A servo's lead leaves its case through a notch, and we need the piece that fills the notch and holds the lead. Origin: the lead's centre, at the inner face of the wall.

The lead is three round cores of 1.3 mm side by side, lying flat. The wall is 0.9 thick. The notch is 5.6 wide at the lead's level; its floor is 1.4 below the lead, and a second case part closes it 1.4 above when the case is screwed together. Nothing may stand out beyond the wall.

Inside, 0.8 mm is free between the wall and two fixed ledges, which stand 5.6 apart. Beside the notch, steps in the case floor lie 0.5 below the lead's centre. Users will tug at the lead, and the wires are soldered at their inner end. Dry use, some grease. 200,000 a year.

Closing the case can do some of the gripping. The neck is 5.6 wide and 3.2 high, and the shut notch is only 2.8 high, so the rubber is squeezed by 0.4 and clamps the three cores. That grip alone is too weak for a tug. The 0.95 of rubber above and below the cores gives by 0.2 each, or 21%, which for NBR of about 3.5 MPa, held in at the sides, makes about 1 MPa. On 3.9 x 0.8 that is 3.1 N from each side, and at a friction of 0.7 it holds some 4 N, where a hand easily pulls 20 N. Beyond that the cores would slip and the solder would take the pull. So the lead's designer is asked for a band, 1 wide and 0.5 thick, crimped flat round the three cores behind the flange so that it holds 20 N on them. At 4.9 x 2.3 it is too big for the slot, yet it passes between the ledges and clears the floor.

The band is also smaller than the shut notch, 5.6 x 2.8, so only the flange's lips would keep it in. Even 0.8 thick, they would have some 7.5 mm² at their root, at the sides and above, and 20 N on that is 2.7 MPa, over twice the rubber's shear modulus of 1.2 MPa: they could fold and let band and grommet out. So a deburred steel plate, 0.4 thick, lies between flange and band, and the flange is only 0.4 thick to make room for it. The plate is asked of the lead's designer too, with the flange's outline and a slot of 4.1 x 1.5, which spares the cores and still stops the band.

The neck is 0.8 thick, 0.1 less than the wall, and comes flush when the case is shut. Rubber keeps its volume: the neck has a section of 13.1 mm² round the slot, and the shut notch leaves 11.7 mm² round the cores, so the neck swells by 12%, to 0.9. A neck as thick as the wall could stand out by 0.1.

NBR stands the gear grease that may creep down to it, and a closed mould forms the piece in one shot.

A tug outwards has to be stopped by shape as well: the band on the cores pulls on the plate, and the plate, too wide for the notch, presses the flange against the wall. The flange behind the wall is 0.4 thick and fills the space to the ledges together with the plate. It is 6.8 wide, so it overlaps the notch by 0.6 on each side. Its ears end 0.5 below the lead's centre and stand on the steps in the floor, which keeps it level.

The passage is one flat slot, 3.9 x 1.3, as the cores lie. It is closed all round, so the grommet is threaded on before soldering, and the plate after it.

The model, in CadQuery, is of the grommet alone; the band and the plate are pieces of their own.

```python
"""Grommet. The lead runs along z, and +y is down. The neck, from z = 0 up, fills the notch; the flange lies inside the wall, with the lead's steel plate behind it."""

import cadquery as cq

wall, low_wall, inside_r = 1.0, 0.9, 0.3
lip_play = 0.1
recess_depth = 1.2
recess_floor = 0.7
core_d = 1.3
lead_z = 2.4
grommet_w, grommet_h, grommet_rim, grommet_flange_t, grommet_squeeze = 5.6, 2 * (lead_z - wall), 0.6, 0.4, 0.4  # the squeezed neck grips the lead
grommet_neck_t = 0.8  # the squeeze swells it to the wall's thickness

ear_h = lead_z + grommet_h / 2 + grommet_rim - recess_depth - recess_floor
neck = (
    cq.Workplane("XY")
    .box(grommet_w, grommet_h + grommet_squeeze, grommet_neck_t, centered=(True, True, False))
    .edges("|Z")
    .fillet(inside_r)
)
flange = (
    cq.Workplane("XY", origin=(0, 0, -grommet_flange_t))
    .box(grommet_w, grommet_h - lip_play, grommet_flange_t, centered=(True, True, False))
    .edges("|Z")
    .fillet(inside_r)
)
ears = (  # its ears stand on the steps in the case floor
    cq.Workplane("XY", origin=(0, -grommet_h / 2 - grommet_rim, -grommet_flange_t))
    .box(grommet_w + 2 * grommet_rim, ear_h, grommet_flange_t, centered=(True, False, False))
    .edges("|Z")
    .fillet(inside_r)
)
slot = cq.Workplane("XY").slot2D(3 * core_d, core_d).extrude(low_wall, both=True)

result = flange.union(ears).union(neck).cut(slot)
```
